Two batteries ride side by side under a drone in a tray, 200 a year. Datum: the tray's underside, midway between its clamps, x aft, z up.

Each pack weighs 6.3 kg, is 130 mm wide and 210 mm high, is centred at y = ±70 and runs from x = -105 to 119. Packs slide in from the rear. The lowest 7 mm of each are two runners, 10 mm wide and centred 43 mm either side of its middle, which keep it off the bolt heads on the floor. Two 15 mm straps a pack, at x = ±94.5, pass under the floor.

The tray stands on six tube clamps centred at x = ±67, y = 0 and ±100, each with M3 bolts 15 mm fore and aft. A payload hangs from M4 bolts at (±32, ±38).

A front panel fits over the side walls with M3 screws at x = -103, z = 25, 95 and 170. A rear gate does the same with M4 thumb screws at x = 124, z = 95. Only their outsides can be reached. The legs leave 300 mm across at z = 195. At 2 g the packs press with 250 N and the payload pulls with 200 N.

A floor and two walls make a U, so I laser-cut one blank of 2 mm 5052-H32 and bend it twice. The outside is 280 mm wide. That leaves 276 mm inside for 270 mm of packs, or 3 mm a side, and the front panel's M3 clinch nuts stand only 1.5 mm into it.

The walls are 195 mm high, a little lower than the packs. They run back to x = 135, past the floor's end at 113, to give the gate its fixing. The gate's M4 nuts stand 2 mm in, so the packs slide in past them with 1 mm to spare. The nuts in the walls are clinched, because nobody can reach inside with a spanner.

The payload bolts are 43 mm from the nearest clamp bolts, 20 along x and 38 along y, so the pull of 50 N a bolt has a short way to the tubes. Slots 17 by 8 mm pass the straps. Windows in the walls and floor take out metal between the fixings.

The model, in CadQuery:

```python
"""Cage tray."""

import cadquery as cq

PLATE = 2  # thickness of the sheet
BEND_R = 2
CLEAR = {3: 3.4, 4: 4.5, 5: 5.5, 6: 6.6}
CLINCH = {3: (4.2, 6.3, 1.5), 4: (5.4, 7.9, 2), 5: (6.4, 8.7, 2)}  # self-clinching nuts: hole, body, height
STRUT_X = 67
CLAMP_PITCH = 30
CAGE_W, CAGE_H, CAGE_FRONT, CAGE_REAR, CAGE_TAIL = 280, 195, -111, 113, 135
CAGE_WINDOW = (136, 90, 95)  # length, height, middle
CAGE_CLAMP_YS = (-100, 0, 100)
FRONT_SCREW_X = -103
FRONT_SCREW_ZS = (25, 95, 170)
GATE_Z = 95
GATE_SCREW_X = 124
PACK_Y = 70
STRAP_X = 94.5
STRAP_W = 15
STRAP_FOOT = 50
STRAP_SLOT = 8
PAYLOAD_MOUNTS = [(x, y) for x in (-32, 32) for y in (-38, 38)]


def outline(corners):
    """A closed sketch through corners (x, y) or (x, y, radius)."""
    points = [c[:2] for c in corners]
    sketch = cq.Sketch().polygon([*points, points[0]])
    for x, y, *radius in corners:
        if radius:
            sketch = sketch.vertices(cq.selectors.NearestToPointSelector((x, y, 0))).fillet(radius[0]).reset()
    return sketch


def channel(width, height):
    """The section of a sheet that is bent to a U, open toward +y."""
    half, outer = width / 2, BEND_R + PLATE
    return outline([(-half, height), (-half, 0, outer), (half, 0, outer), (half, height), (half - PLATE, height),
                    (half - PLATE, PLATE, BEND_R), (PLATE - half, PLATE, BEND_R), (PLATE - half, height)])


CAGE_SCREWS = [(x + u, y) for x in (-STRUT_X, STRUT_X) for y in CAGE_CLAMP_YS for u in (-CLAMP_PITCH / 2, CLAMP_PITCH / 2)]

tray = cq.Workplane("YZ", origin=(-CAGE_TAIL, 0, 0)).placeSketch(channel(CAGE_W, CAGE_H)).extrude(2 * CAGE_TAIL)

# side walls
side = outline([(CAGE_FRONT, 0), (CAGE_REAR, 0), (CAGE_REAR, 9, 2), (CAGE_TAIL, 17, 3), (CAGE_TAIL, CAGE_H - 12, 3),
                (CAGE_REAR + 3, CAGE_H - 12, 2), (CAGE_REAR + 3, CAGE_H, 2), (CAGE_FRONT, CAGE_H, 2)])
window = (
    cq.Workplane("XZ", origin=(0, CAGE_W, CAGE_WINDOW[2]))
    .rect(*CAGE_WINDOW[:2])
    .extrude(2 * CAGE_W)
    .edges("|Y")
    .fillet(16)
)
tray = (
    tray.intersect(cq.Workplane("XZ", origin=(0, CAGE_W, 0)).placeSketch(side).extrude(2 * CAGE_W))
    .cut(window)
    .copyWorkplane(cq.Workplane("XZ", origin=(0, -CAGE_W / 2, 0)))
    .pushPoints([(FRONT_SCREW_X, z) for z in FRONT_SCREW_ZS])
    .hole(CLINCH[3][0])
    .pushPoints([(GATE_SCREW_X, GATE_Z)])
    .hole(CLINCH[4][0])
    .pushPoints([(CAGE_TAIL - 7, z) for z in (32, 42, CAGE_H - 40, CAGE_H - 30)])
    .hole(6)
)

# floor
pack_windows = (
    cq.Workplane()
    .pushPoints([(0, -PACK_Y - 8), (0, PACK_Y + 8)])
    .rect(76, 56)
    .extrude(PLATE)
    .edges("|Z")
    .fillet(10)
)
strut_windows = cq.Workplane().rarray(2 * STRUT_X, 100, 2, 2).rect(24, 64).extrude(PLATE).edges("|Z").fillet(10)
strap_slots = (
    cq.Workplane()
    .pushPoints([(x, y + v) for x in (-STRAP_X, STRAP_X) for y in (-PACK_Y, PACK_Y)
                 for v in (-STRAP_FOOT - STRAP_SLOT / 2, STRAP_FOOT + STRAP_SLOT / 2)])
    .rect(STRAP_W + 2, STRAP_SLOT)
    .extrude(PLATE)
    .edges("|Z")
    .fillet(1)
)
tray = (
    tray.cut(pack_windows)
    .cut(strut_windows)
    .cut(strap_slots)
    .copyWorkplane(cq.Workplane("XY", origin=(0, 0, PLATE)))
    .pushPoints(CAGE_SCREWS)
    .hole(CLEAR[3])
    .pushPoints(PAYLOAD_MOUNTS)
    .hole(CLEAR[4])
)

result = tray
```
